A robot's base is open underneath for fitting its motor, and this part closes that opening once the robot is built. It lies in a recess 5.5 mm deep in the mounting face, on a gasket 1 mm thick when fitted, and nothing may stand out below the mounting face. With the vertical axis as origin and x forward, the recess runs from x = −133.5 to 74.5; it is 145 mm wide in front, and narrows between x = −66 and −76 to 109 mm. Its corner radii are 22.5 mm in front, 9.5 mm in the two hollow corners and 12.5 mm at the others. M4 threads lie at (−128, ±32), (−88, ±49), (−5, ±67) and (69, ±40). Two pressed-in M4 studs at (38, −34) and (38, 0) hold a light cable tray on its inner side. Splashes reach it, and 300 are made yearly.

The depth decides the thickness. From 5.5 mm, the gasket takes 1 mm and an M4 button head 2.2 mm; a 2 mm sheet leaves 0.3 mm below the heads. A 3 mm sheet would push them out of the mounting face.

The lid carries only a light tray, so 5052-H32 aluminium is strong enough, and it resists moisture. It stays flat and needs no bends, so laser cutting makes the whole outline and all the holes. The edge keeps 0.5 mm from the recess all round, which allows for the casting and the paint. Screw holes are 4.5 mm, so that eight screws find their threads. The two stud holes are 4 mm and are reamed after cutting, because the studs' pressed heads need a true, clean hole to hold. Metal on metal doesn't surely keep splashes out, so the studs are set with anaerobic sealant.

The model, in OpenSCAD:

```openscad
// Bottom lid, drawn upside down: z = 0 is its inner face, z looks down, and y is reversed, so that the stud at y = -34 is at 34 here.

$fn = 96;

CLEAR = 4.5;  // for M4
TRAY_X = 16;
TRAY_STUD = 4;
TRAY_STUDS = [[22, -34], [22, 0]];  // clinched into the lid, on the side where the cables' loop in the tray stays high; from the tray's middle

corners = [[-133, -54, 12], [-76, -54, 10], [-66, -72, 12], [74, -72, 22],
           [74, 72, 22], [-66, 72, 12], [-76, 54, 10], [-133, 54, 12]];
screws = [for (p = [[-128, 32], [-88, 49], [-5, 67], [69, 40]], s = [1, -1]) [p.x, s * p.y]];
t = 2;

function xy(p) = [p.x, p.y];
function unit(v) = v / norm(v);

// The arc that rounds the corner here, whose third number is its radius.
function arc(before, here, after) =
    let (a = unit(xy(here) - xy(before)),
         b = unit(xy(after) - xy(here)),
         side = sign(cross(a, b)),
         r = side * here[2],
         mitre = [a.y + b.y, -a.x - b.x] / (1 + a * b),
         centre = xy(here) - r * mitre,
         start = atan2(-a.x, a.y),
         turn = side * acos(a * b),
         n = ceil($fn * abs(turn) / 360))
    [for (i = [0:n]) centre + r * [cos(start + turn * i / n), sin(start + turn * i / n)]];

// The face inside corners [x, y, radius], anticlockwise.
module rounded(corners) {
    n = len(corners);
    polygon([for (i = [0:n - 1])
        each arc(corners[(i + n - 1) % n], corners[i], corners[(i + 1) % n])]);
}

module lid_face() {
    difference() {
        rounded(corners);
        for (p = screws)
            translate(p) circle(d = CLEAR);
        for (p = TRAY_STUDS)
            translate([TRAY_X + p.x, -p.y]) circle(d = TRAY_STUD);
    }
}

linear_extrude(height = t) lid_face();
```
